This part carries the nose of a 150 kg floor-cleaning robot on two swivel castors and holds a laser scanner on top. Measured from the middle plane and the line through the castor stems, the stems stand 80 mm to each side, each castor taking four M8 screws in a pattern 61.5 mm along by 51.5 mm across; the scanner has two M4 threads in its base, 40 mm apart and 38 mm behind the line; and two upright steel struts, with inner faces 156 mm to each side, run from the line to 190 mm behind it, their lower edges level for the first 72 mm. Each castor can push up with 800 N, as far as 30 mm from its stem, the floor is wet, and 1,500 are needed a year.

Everything that meets here is flat, so a flat plate does the job: 6 mm S235, laser cut, welded between the struts along their first 72 mm and zinc plated with the frame against the wet.

It spans 312 mm between the struts. A castor's 800 N acts 76 mm from its strut, which gives 61 N·m, or 85 N·m if both trail inward. The weakest section runs through two castor holes, where 97 mm of the 114 mm width is left: 85,000 / (97 × 6² / 6) = 146 MPa, under two thirds of the steel's 235 MPa.

The castors' holes are 8.5 mm, for through screws with nuts above. The scanner's two are 4.5 mm and are screwed from below. The plate runs 42 mm ahead of the stems, which leaves 7 mm of steel in front of the foremost holes. Its front corners are cut off at 45 degrees, where nothing is fixed.

CAD program (CadQuery, mm):

```python
"""Nose plate. x = 0 lies 250 mm behind the line through the castor stems, the front is -x, and z = 0 is the underside."""

import cadquery as cq

SIDES = (-1, 1)
PLATE = 6
STRUT_Y = 159
NOSE_FRONT = -292
NOSE_REAR = -178
NOSE_CORNER = 42
CASTOR_X = -250
CASTOR_Y = 80
CASTOR_HOLES = (61.5, 51.5)
SCANNER_X, SCANNER_SCREWS = -212, 40


def grid(pitch, at=(0, 0)):
    return [(at[0] + i * pitch[0] / 2, at[1] + j * pitch[1] / 2) for i in SIDES for j in SIDES]


CASTOR_BOLTS = [at for side in SIDES for at in grid(CASTOR_HOLES, (CASTOR_X, side * CASTOR_Y))]
SCANNER_BOLTS = [(SCANNER_X, side * SCANNER_SCREWS / 2) for side in SIDES]

half = STRUT_Y - PLATE / 2
left = [(NOSE_REAR, -half), (NOSE_FRONT + NOSE_CORNER, -half), (NOSE_FRONT, NOSE_CORNER - half)]
plate = (
    cq.Workplane("XY")
    .polyline(left + [(x, -y) for x, y in left[::-1]])
    .close()
    .extrude(PLATE)
    .faces(">Z")
    .workplane(origin=(0, 0, 0))
    .pushPoints(CASTOR_BOLTS)
    .hole(8.5)
    .pushPoints(SCANNER_BOLTS)
    .hole(4.5)
)

result = plate
```
